- Removable cover over one worm gearbox and the end of the motor bay beside it. One technician takes it off for repairs.
- Datum: the gearbox's middle; x toward the machine's end, y outward, z up.
- Gearbox top at z = 72, with M8 threads at (±50, ±42.5). End face at x = 72, with M8 threads at y ±42.5, z 50 and y −42.5, z −80.
- Two deck supports at z = 7, with M8 threads at x −202, y 99 and −58.
- A lip lies under the cover's top, with M5 threads at (−5, 80) and (−5, 42); nothing may stand proud there.
- Oil plugs, 20 mm across, at the middle of the top and in the end face at z = −12, must be reachable with the cover on.
- A fixed sheet closes the end's lower outer corner, below a line from y 88, z −37 to y 18, z −77.
- The base plate's top is at z = −124, under the end wall. Level with the deck, the fixed centre plate reaches to x = −229 between y −24 and 60.
- Riders step on it: 1 kN. 300 a year.

The cover has to go from the end face over the top and down to the deck, so I fold it as one strip: end wall, top, a shoulder sloping at 72°, and deck. That is three bends in 5 mm S235, laser-cut first. One piece means one thing to lift off.

The top lies on the gearbox, so it is mainly the deck that has to bridge. Between its screws, 157 mm apart, a 1 kN foot gives 39 N m, or 126 MPa on the deck's 75 mm of width.

Seven M8 screws go into the gearbox and two into the deck supports. The two M5 screws into the lip are countersunk. A 26 × 56 mm slot and a 48 × 56.5 mm window reach the oil plugs. The shoulder has an opening 31 mm high and at least 110 mm wide as a hand hold. The end wall is cut away along the fixed corner sheet.

CAD program (CadQuery, mm):

```python
"""Hood right."""

import math
import cadquery as cq

GEAR_X = 333
SHEET = 5
BEND_R = 5
BEND_OUT = BEND_R + SHEET
GAP = 0.5  # between panels that meet
CLEAR = {3: 3.4, 4: 4.5, 5: 5.5, 6: 6.6, 8: 9, 10: 11}  # ISO 273 medium
GEAR_HALF = 72
GEAR_HOLE_X, GEAR_HOLE_Y, GEAR_HOLE_LOW = 50, 42.5, -80
GEAR_FEET = [(x, y) for x in (GEAR_HOLE_X, -GEAR_HOLE_X) for y in (GEAR_HOLE_Y, -GEAR_HOLE_Y)]
GEAR_BACK = [(y, z) for z in (GEAR_HOLE_X, GEAR_HOLE_LOW) for y in (GEAR_HOLE_Y, -GEAR_HOLE_Y)]
BASE_TOP = -124
HOOD_IN, HOOD_OUT = -59, 100
SHOULDER_X, SHOULDER_SKEW, SHOULDER_ANGLE = (-98.5, -84), (17, 6), 72  # its bend, in and out; how it widens; slope
DECK_Z = 7  # top of the flanges that the decks lie on
DECK_SCREW_X = 131
DECK_SCREW_Y = (99, -58)
DECK_END, DECK_NOTCH = 100, 135
SEAM = [(HOOD_OUT - BEND_R, -37), (88, -37), (18, -77), (18, BASE_TOP + GAP)]  # hood against frame, in the end wall
LIP_SCREWS = [(-5, 80), (-5, 42)]
PANEL_Y = 114
PANEL_FLANGE = (212, 26)
INNER_Y = -70


def outline(*corners):
    """A sketch through corners (x, y), or (x, y, radius) where they are rounded."""
    points = [c[:2] for c in corners]
    sketch = cq.Sketch().polygon([*points, points[0]])
    for x, y, radius in (c for c in corners if len(c) == 3):
        sketch = sketch.vertices(cq.selectors.NearestToPointSelector((x, y, 0))).fillet(radius).reset()
    return sketch


def symmetric(*half):
    """The corners of one half, and their mirror images across x = 0."""
    return [*half, *((-c[0], *c[1:]) for c in reversed(half) if c[0])]


def panel(plane, *corners):
    """Flat sheet that stands on a plane."""
    return cq.Workplane(plane).placeSketch(outline(*corners)).extrude(SHEET)


def fold(flat, a, b, angle, t=SHEET, r=BEND_R):
    """Bends the sheet that stands on plane flat, along its edge a to b, upward by angle. Gives the bend, and the plane
    of the next flat: x along the bend from a, y away from it. The sheet so far lies to the right of a to b."""
    start, end = flat.toWorldCoords(a), flat.toWorldCoords(b)
    edge = cq.Plane(start, end - start, flat.zDir)
    rise = t + r if angle > 0 else -r
    bend = (
        cq.Workplane(edge.rotated((90, 0, 0)))
        .rect((end - start).Length, t, centered=False)
        .revolve(abs(angle), (0, rise), (math.copysign(1, angle), rise))
    )
    centre = edge.toWorldCoords((0, 0, rise))
    turned = cq.Plane(centre, edge.xDir, edge.zDir).rotated((angle, 0, 0))
    turned.origin = turned.toWorldCoords((0, 0, -rise))
    return bend, turned


def onto(plane, *corners):
    """Corners (x, y, z), or (x, y, z, radius), as they lie on a sketch plane."""
    return [(*plane.toLocalCoords(cq.Vector(*c[:3])).toTuple()[:2], *c[3:]) for c in corners]


def holes(plane, d, places):
    return cq.Workplane(plane).pushPoints(places).circle(d / 2).extrude(SHEET)


def make_hood_right():
    """End wall, top, sloping shoulder and deck of a housing, in one sheet."""
    top = cq.Plane((0, 0, GEAR_HALF), (1, 0, 0), (0, 0, 1))
    knee, low = GEAR_HALF - BEND_R, BASE_TOP + GAP
    inner, outer = (SHOULDER_X[0], HOOD_IN), (SHOULDER_X[1], HOOD_OUT)
    width = math.dist(inner, outer)
    tilt = math.radians(SHOULDER_ANGLE)
    fall = (GEAR_HALF - DECK_Z - (BEND_R + BEND_OUT) * (1 - math.cos(tilt))) / math.sin(tilt)
    left, right = -SHOULDER_SKEW[0], width + SHOULDER_SKEW[1]
    edge = SEAM[0][0] - GAP

    hood = (
        panel(top, inner, (knee, HOOD_IN), (knee, edge), (knee - 5, HOOD_OUT), outer)
        .cut(cq.Workplane(top).slot2D(56, 26, 90).extrude(SHEET))  # over the upper oil plug
        .cut(holes(top, CLEAR[8], GEAR_FEET))
        .faces(">Z")
        .workplane(origin=(0, 0, GEAR_HALF + SHEET))
        .pushPoints(LIP_SCREWS)
        .cskHole(CLEAR[5], 2 * 5.6, 90)
    )

    wall_bend, wall = fold(top, (knee, edge), (knee, HOOD_IN), -90)
    seam = [(edge, SEAM[1][1] + 1), (SEAM[1][0] - GAP, SEAM[1][1] + 1, 6), (SEAM[2][0] - 1, SEAM[2][1] + GAP, 7), (SEAM[3][0] - 1, low)]
    window = [(0, -30, 6), (13, -14, 4), (24, -14, 5), (24, 30, 5)]
    end_wall = (
        panel(wall, *onto(wall, *[(0, *c) for c in ((edge, knee), *seam, (HOOD_IN, low), (HOOD_IN, knee))]))
        .cut(panel(wall, *onto(wall, *[(0, *c) for c in symmetric(*window)])))  # to the oil plug
        .cut(holes(wall, CLEAR[8], onto(wall, *[(0, y, z) for y, z in GEAR_BACK if y < 0 or z > 0])))
    )
    hood = hood.union(wall_bend).union(end_wall)

    shoulder_bend, shoulder = fold(top, inner, outer, -SHOULDER_ANGLE)
    slope = (
        panel(shoulder, (0, 0), (width, 0), (right, fall), (left, fall))
        .cut(panel(shoulder, (27, 13, 5), (137, 13, 5), (139, 44, 5), (18, 44, 5)))  # hand hold
    )
    hood = hood.union(shoulder_bend).union(slope)

    deck_bend, deck = fold(shoulder, (left, fall), (right, fall), SHOULDER_ANGLE)
    rim = [(PANEL_FLANGE[0] - 6, PANEL_Y - 1), (DECK_END, PANEL_Y - 1, 3), (DECK_NOTCH, 62, 12), (DECK_NOTCH, -38, 12), (DECK_END, INNER_Y - 3, 3)]
    deck_sheet = (
        panel(deck, (0, 0), (right - left, 0), *onto(deck, *[(c[0] - GEAR_X, c[1], 0, *c[2:]) for c in rim]))
        .cut(holes(deck, CLEAR[8], onto(deck, *[(DECK_SCREW_X - GEAR_X, y, 0) for y in DECK_SCREW_Y])))
    )
    return hood.union(deck_bend).union(deck_sheet)


result = make_hood_right()
```
